Two coils of different phases share each slot of a 220 V motor stator, and one inserted piece must keep them apart and stop wire from leaving through the slot's mouth. The mouth is 3.5 mm wide, and the lining on both sides of it slopes 15° away from the slot's middle. From the motor's axis, along that middle line, the lining's inner face lies at 55.9 mm by the mouth and at 73.0 mm at the bottom; a 2.5 mm lane stays free between the coils. The stack is 90 mm long, and the coil ends beside the mouth rise 10 mm beyond it at both ends. The piece is slid in from one end after winding, then varnished at 120,000 a year.

One tee does both jobs: its head shuts the mouth and its blade parts the phases. The section is constant, so I take it as extruded profile in glass-filled PBT and cut it to length.

The head is 7 mm wide, twice the mouth, so it overlaps by 1.75 mm on each side and can't fall through. It is 1 mm thick and bent to the 15° slope of the lining, on which it lies flat.

The blade is 1 mm thick in the 2.5 mm lane, which leaves 0.75 mm on each side for sliding past the wires. It ends 72.4 mm from the axis, 0.6 mm short of the lining at the bottom, so it doesn't jam. The length is 110 mm: 10 mm beyond the stack at each end, which keeps the phases apart beside the mouth as far as the coil ends rise there.

CAD program (build123d, mm):

```python
"""Slot wedge. A tee: its head shuts the slot, and its blade parts the two phases in it."""

import math
from build123d import *

SHEET = 0.5
SHEETS = 180
TEETH = 12
SHOE_Y = 53.5
LINER_T = 0.5
INNER_CHEEK_H = 10
WEDGE_T, WEDGE_W, WEDGE_TIP = 1, 7, 72.4
STACK_L = SHEET * SHEETS
HALF_PITCH = 180 / TEETH


def tan(degrees):
    return math.tan(math.radians(degrees))


def outline(corners, plane=Plane.XY):
    """A face through the corners, rounded where they have a radius."""
    with BuildSketch(plane) as face:
        with BuildLine():
            Polyline(*[corner[:2] for corner in corners], close=True)
        make_face()
        for x, y, radius in [corner for corner in corners if len(corner) == 3]:
            fillet(face.vertices().sort_by_distance((x, y, 0))[0], radius)
    return face.sketch


def both_sides(half):
    """The corners of the right half, then their mirror images."""
    return half + [(-x, *rest) for x, *rest in reversed(half) if x]


def shoe_back(x, inset=0):
    """The point on the back of a tooth shoe at x from the slot's middle."""
    return x, (SHOE_Y + inset) / math.cos(math.radians(HALF_PITCH)) - x * tan(HALF_PITCH)


WEDGE = both_sides([shoe_back(0, LINER_T), shoe_back(WEDGE_W / 2, LINER_T), shoe_back(WEDGE_W / 2, LINER_T + WEDGE_T), shoe_back(WEDGE_T / 2, LINER_T + WEDGE_T), (WEDGE_T / 2, WEDGE_TIP)])

with BuildPart() as wedge:
    extrude(outline(WEDGE), amount=STACK_L + 2 * INNER_CHEEK_H, dir=(0, 0, 1))

result = wedge.part
```
